This is the first gear of a small servo. It sits on the motor's 1 mm shaft, which has a flat 0.1 mm deep over its last 1.1 mm; the flat ends 0.2 mm above the motor's nose. The shaft's other end is shut in, so nothing can back it up, and its bearing stands little thrust.

It drives a 14-tooth wheel at 3.16 mm centres, 2 to 1, module 0.3, pressure angle 25 degrees. The wheel's face lies 0.3 to 1.0 mm above the end of the flat. At assembly the motor goes in with the pinion on it, through a 3.02 mm hole. Another wheel turns 0.35 mm beyond the shaft's end.

Expect 22,800 rpm, 3.7 mN m at stall, constant reversals, and grease. We make 3,000 a year.

Two to one against 14 teeth means seven teeth. So few would be undercut, so the profile is shifted outwards by 0.35 module. The tips come to 2.84 mm across and pass the 3.02 mm hole with 0.09 a side.

Only 0.27 mm of metal is left between bore and tooth roots, and the shaft can't take a pressing force. The pinion therefore slides on and is bonded. Its D-shaped bore is 1.02 mm, 0.92 over the flat, which leaves room for the compound.

The flat takes the reversals, which a bond alone would have to bear in grease. On an arm of about 0.2 mm, 3.7 mN m is 18.5 N.

It is turned from 42CrMo4 bar of 30 HRC, broached, and hobbed on an arbor in the bore. At 1.1 mm it uses the whole flat and ends flush with the shaft.

The part in FreeCAD (millimetres):

```python
"""Motor pinion. Slides on the motor's D-cut shaft down to the end of the flat, which drives it, and is bonded there"""

import FreeCAD as App
import Part
from FreeCAD import Vector
from math import acos, atan2, cos, hypot, pi, radians, sin, sqrt, tan


class Teeth:
    def __init__(self, count, shift, addendum, thinning):
        self.count = count
        self.shift, self.addendum = shift, addendum  # shift and addendum in modules
        self.thinning = thinning


MODULE, PRESSURE_ANGLE = 0.3, radians(25)  # the finest hob, at the angle that suits few teeth
DEDENDUM = 1.25
HOB_CORNER = 0.3
THINNING = 0.005


def involute(angle):
    return tan(angle) - angle


MOTOR_PINION = Teeth(7, 0.35, 0.88, THINNING)
MOTOR_PINION_H = 1.1
BOND_PLAY = 0.02
MOTOR_SHAFT_D = 1
MOTOR_FLAT_DEPTH = 0.1  # the shaft is D-cut over the length of its pinion


def polar(r, angle):
    return Vector(r * cos(angle), r * sin(angle), 0)


def fillet_point(teeth, slope):
    """Radius and half tooth angle of the point that the hob's corner cuts where its normal has that slope."""
    pitch_r, corner = MODULE * teeth.count / 2, MODULE * HOB_CORNER
    depth = MODULE * (DEDENDUM - teeth.shift) - corner
    flat = MODULE * (pi / 4 - DEDENDUM * tan(PRESSURE_ANGLE)) + teeth.thinning / 2 - corner * (1 - sin(PRESSURE_ANGLE)) / cos(PRESSURE_ANGLE)
    along, out = depth / tan(slope) + corner * cos(slope), pitch_r - depth - corner * sin(slope)
    return hypot(along, out), pi / teeth.count - atan2(along, out) + (depth / tan(slope) - flat) / pitch_r


def tooth_radii(teeth):
    pitch = MODULE * teeth.count / 2
    base = pitch * cos(PRESSURE_ANGLE)
    start = max(base, fillet_point(teeth, PRESSURE_ANGLE)[0])  # the involute begins at start
    tip = pitch + MODULE * (teeth.shift + teeth.addendum)
    return base, start, tip


def half_tooth(teeth, r):
    """Half the angle that a tooth takes at radius r."""
    base = tooth_radii(teeth)[0]
    at_pitch = (pi / 2 + 2 * teeth.shift * tan(PRESSURE_ANGLE) - teeth.thinning / MODULE) / teeth.count
    return at_pitch + involute(PRESSURE_ANGLE) - involute(acos(min(1, base / r)))


def flank_points(teeth):
    """Radius and half tooth angle along a flank: the root's fillet, which runs into the involute."""
    _, start, tip = tooth_radii(teeth)
    root_fillet = [fillet_point(teeth, radians(slope)) for slope in (90, 65, 45, 33)]
    return root_fillet + [(r, half_tooth(teeth, r)) for r in (start + (tip - start) * (k / 6) ** 1.5 for k in range(7))]


def spline(points):
    curve = Part.BSplineCurve()
    curve.interpolate(points)
    return curve.toShape()


def gear_outline(teeth):
    """Hobbed teeth, the first one on +x."""
    flank, pitch = flank_points(teeth), 2 * pi / teeth.count
    (root, foot), (tip, land) = flank[0], flank[-1]
    edges = []
    for middle in (k * pitch for k in range(teeth.count)):
        edges += [
            spline([polar(r, middle - half) for r, half in flank]),
            Part.Arc(polar(tip, middle - land), polar(tip, middle), polar(tip, middle + land)).toShape(),
            spline([polar(r, middle + half) for r, half in reversed(flank)]),
            Part.LineSegment(polar(root, middle + foot), polar(root, middle + pitch - foot)).toShape(),
        ]
    return Part.Face(Part.Wire(edges))


def d_bore_outline():
    """The motor pinion's bore: the motor's D-cut shaft, with room all round for the bond."""
    r = (MOTOR_SHAFT_D + BOND_PLAY) / 2
    x = MOTOR_FLAT_DEPTH - r
    y = sqrt(r**2 - x**2)
    arc = Part.Arc(Vector(x, -y, 0), Vector(r, 0, 0), Vector(x, y, 0)).toShape()
    flat = Part.LineSegment(Vector(x, y, 0), Vector(x, -y, 0)).toShape()
    return Part.Face(Part.Wire([arc, flat]))


pinion = gear_outline(MOTOR_PINION).extrude(Vector(0, 0, MOTOR_PINION_H))
pinion = pinion.cut(d_bore_outline().extrude(Vector(0, 0, MOTOR_PINION_H)))

result = pinion
Part.show(result)
```
